The handle arm of a pool robot is an open channel with its screws inside. This part closes its outer face. Datum: the arm's pivot axis; y along the arm, z outward.

- Opening: a rounded slot shape, 48 mm wide and 258 long, from y -24 to 234. A ledge 2 mm below the arm's rim follows an arc: z 16.5 at the ends, 21 in the middle.
- Catches on both side walls, 42.6 mm apart, at y 28 (undersides at z 10.9) and y 111 (z 12.5), each 7 mm wide.
- A post at y 225 ends at z 3, with a pilot hole for a 2.2 mm screw.
- The pivot screw's head, 13 mm across, ends at z 9.8. A 4 mm hexagon key must reach it with the cover on.
- It floods, meets sun and chlorine, and carries no load but knocks.
- 40,000 a year.

A 2 mm plate, curved like the rim, lies flush in the opening. It is 47 x 257 mm, so a narrow gap remains all round and nothing needs trimming.

Four legs snap under the catches. Each is 1.7 mm thick and nearly 9 mm long and bends by 0.6 mm, which strains it by 1.5 x 1.7 x 0.6 / 8.7² = 2%. ASA takes that for a few fittings, and it keeps its colour in the sun.

There are no catches beyond y 111, so a screw holds the far end. Its boss reaches down to the post at z 3, with the head sunk deep inside at z 5.

Over the pivot a hexagonal well, 10.7 mm across flats at its mouth, goes down to z 10.5. The key passes through it, while its edge stands 0.7 mm over the head's rim and stops the screw from backing right out.

The cover is injection moulded and parts on its edge. Two slides form the barbs of the legs.

The model, in CadQuery:

```python
"""Arm cover."""

import math
import cadquery as cq

DRAFT = 0.6  # usual draft of the mouldings
ROOT = 0.8
SLIP = 0.2  # clearance of mouldings that are pushed together and don't move
ARM_L = 210
ARM_R = 26
ARM_T = 18.5
ARM_BOW = 4.5
COVER_T = 2
SNAP_YS, SNAP_X, SNAP_LEVEL = (28, 111), 21.3, 8
HEAD_SEAT = 4
COVER_SCREW_Y, COVER_SCREW_SEAT = 225, 5


def slope(length, draft=DRAFT):
    return abs(length) * math.tan(math.radians(draft))


def hexagon(across, z0, z1):
    """A hexagonal prism, across its flats at z0, that narrows toward z1."""
    corner = math.cos(math.radians(30))
    return (
        cq.Workplane("XY", origin=(0, 0, z0))
        .polygon(6, across / corner)
        .workplane(offset=z1 - z0)
        .polygon(6, (across - 2 * slope(z1 - z0)) / corner)
        .loft(ruled=True)
        .rotate((0, 0, 0), (0, 0, 1), 30)
    )


def peg(d, root, tip):
    """A boss or core pin along z, d across at its tip."""
    r = d / 2 + slope(tip - root)
    return (
        cq.Workplane("XZ")
        .polyline([(0, root), (r, root), (d / 2, tip), (0, tip)])
        .close()
        .revolve(360, (0, 0), (0, 1))
    )


def bow_at(y, level=0.0):
    r = (ARM_L / 2 + ARM_R) ** 2 / (2 * ARM_BOW)
    return level + ARM_BOW - r + math.sqrt(r * r - (y - ARM_L / 2) ** 2)


COLLAR_Z = HEAD_SEAT + 6.5

top = ARM_T + ARM_BOW + 1

# the bowed plate
upper, lower = [[(y, bow_at(y, level)) for y in (-80, ARM_L / 2, ARM_L + 80)] for level in (ARM_T, ARM_T - COVER_T)]
bow = (
    cq.Workplane("YZ")
    .moveTo(*upper[0])
    .threePointArc(upper[1], upper[2])
    .lineTo(*lower[2])
    .threePointArc(lower[1], lower[0])
    .close()
    .extrude(70, both=True)
)
width = 2 * (ARM_R - 2.5)
cover = (
    cq.Workplane("XY", origin=(0, ARM_L / 2, 10))
    .slot2D(ARM_L + width, width, 90)
    .extrude(top - 10)
    .intersect(bow)
)

for y in SNAP_YS:  # snap legs
    low, root = bow_at(y, SNAP_LEVEL - SLIP), bow_at(y, ARM_T - 1)
    leg = [(SNAP_X - 1.6, low - 3), (SNAP_X - 0.6, low - 3), (SNAP_X + 0.6, low - 0.6), (SNAP_X + 0.6, low), (SNAP_X - 0.1, low), (SNAP_X - 0.1, root), (SNAP_X - 1.8, root)]
    height = root - (low - 4)
    sides = (
        cq.Workplane("XY", origin=(20, y, root))
        .rect(10, 7)
        .workplane(offset=-height)
        .rect(10 - 2 * slope(height), 7 - 2 * slope(height))
        .loft(ruled=True)
    )
    leg = cq.Workplane("XZ", origin=(0, y, 0)).polyline(leg).close().extrude(5, both=True).intersect(sides)
    cover = cover.union(leg).union(leg.mirror("YZ"))

# the screw boss
under = bow_at(COVER_SCREW_Y, ARM_T - COVER_T)
cover = (
    cover.union(peg(8.2, bow_at(COVER_SCREW_Y, ARM_T - 1), 3).translate((0, COVER_SCREW_Y, 0)))
    .edges(cq.selectors.BoxSelector((-6, COVER_SCREW_Y - 6, under - 1), (6, COVER_SCREW_Y + 6, under + 1), boundingbox=True))
    .fillet(ROOT)
    .cut(peg(4.7, top, COVER_SCREW_SEAT).translate((0, COVER_SCREW_Y, 0)))
    .cut(cq.Workplane("XY", origin=(0, COVER_SCREW_Y, 2)).circle(2.4 / 2).extrude(4))
)

# the well over the pivot screw
under = bow_at(0, ARM_T - COVER_T)
cover = (
    cover.union(hexagon(14, bow_at(0, ARM_T - 1), COLLAR_Z))
    .edges(cq.selectors.BoxSelector((-9, -9, under - 1), (9, 9, under + 1), boundingbox=True))
    .fillet(ROOT)
    .cut(hexagon(10.7, top, COLLAR_Z))
)

result = cover
```
